- The front board of a shallow dresser drawer, in an opening 756 × 158. A separate frame covers its edges and needs 6 mm all round, gap included.
- Datum: the middle of the board.
- Sides: 12 thick, centred 359 to left and right, from 73 below to 64 above. They can be shaped to suit the joint.
- Drawer bottom: 6 thick, underside 63 below.
- Handle: on the middle of the face, with two M4 threads at 108 centres.
- Loads: 30 N to open, 200 N down on the handle, and a 27.2 kg child on the upper edge.
- The face shows as pale oak and must stay flat in dry and humid air.
- 1,200 a year.

A board 744 × 146 that must stay flat is better in plywood than in solid wood, so this is 18 mm plywood with oak veneer.

The sides join it in dovetail housings 8.3 deep, which leave 9.7 mm of board in front. The flanks lean 14 degrees, so opening the drawer can't draw the joint apart. Each housing starts at the lower edge, narrows by 0.5 mm a side as it rises, and ends 3 mm below the top of the side, which hides it. A child's weight pushes the front down onto the sides and tightens the joint.

A groove 6.2 high and 6 deep takes the drawer bottom and ends within the housings. Two 4.5 mm holes, 54 to each side of the middle, pass the handle's screws from inside.

The model, in FreeCAD:

```python
"""Shallow drawer front."""

import FreeCAD as App
import Part
from FreeCAD import Vector
from math import radians, tan

WIDTH = 1644
POST = 54
UPRIGHT = 24
SHALLOW = 158  # height of the drawer opening
THIN_PLY = 6
FIT = 0.1
TAIL_CUTTER, TAIL_ANGLE, TAIL_TAPER, TAIL_STOP = 10, 76, 0.5, 8  # stopped, tapered sliding dovetails
FRONT_TAIL = 8
TAIL_GAP = 0.3
HOLE = 4.5
GAP, FACE_T = 2, 18
STRIP_LIP = 4
WALL = 12
SIDE_DROP = 15
FLOOR_Z = 10
FLOOR_GROOVE = 6
PULL_CENTRES = 108
SIDE_SPACE = 13
HANDS = (-1, 1)
FRONT = Vector(0, -1, 0)
INSIDE = WIDTH / 2 - POST
OPENING = INSIDE - UPRIGHT / 2
SIDE_X = OPENING / 2 - SIDE_SPACE - WALL / 2
MARGIN = GAP + STRIP_LIP
TAIL_SLOPE = tan(radians(90 - TAIL_ANGLE))


def floor_z(h):
    return MARGIN - h / 2 + FLOOR_Z


def tail_radius(depth):
    """Half the width of a dovetail's narrow end, at this depth short of its floor."""
    return TAIL_CUTTER / 2 - depth * TAIL_SLOPE


def dovetail(x, depth, heights):
    """The housing of an upright dovetail, running into the front from its back face.
    It narrows from the first height to the second, where it ends round."""
    mouth, stop = heights
    floor = depth + TAIL_GAP
    sections = []
    for y, r in ((0, tail_radius(floor)), (-floor, tail_radius(0))):
        a = Vector(x + r, y, stop)
        b = Vector(x - r, y, stop)
        c = Vector(x - r - TAIL_TAPER, y, mouth)
        d = Vector(x + r + TAIL_TAPER, y, mouth)
        sections.append(
            Part.Wire([
                Part.Arc(a, Vector(x, y, stop + r), b).toShape(),
                Part.LineSegment(b, c).toShape(),
                Part.LineSegment(c, d).toShape(),
                Part.LineSegment(d, a).toShape(),
            ])
        )
    return Part.makeLoft(sections, True, True)


def front_tail(h):
    """The sides slide up into the front until their lower edges are flush with it; the bottom then keys them to it."""
    return MARGIN - h / 2, h / 2 - SIDE_DROP - TAIL_STOP


def make_drawer_front(h):
    groove_h = THIN_PLY + 2 * FIT
    width, height = OPENING - 2 * MARGIN, h - 2 * MARGIN
    front = Part.makeBox(width, FACE_T, height, Vector(-width / 2, -FACE_T, -height / 2))
    groove = Part.makeBox(2 * SIDE_X, FLOOR_GROOVE, groove_h, Vector(-SIDE_X, -FLOOR_GROOVE, floor_z(h)))
    front = front.cut(groove)
    for hand in HANDS:
        front = front.cut(dovetail(hand * SIDE_X, FRONT_TAIL, front_tail(h)))
    for end in HANDS:
        front = front.cut(Part.makeCylinder(HOLE / 2, FACE_T, Vector(end * PULL_CENTRES / 2, 0, 0), FRONT))
    return front


result = make_drawer_front(SHALLOW)
Part.show(result)
```
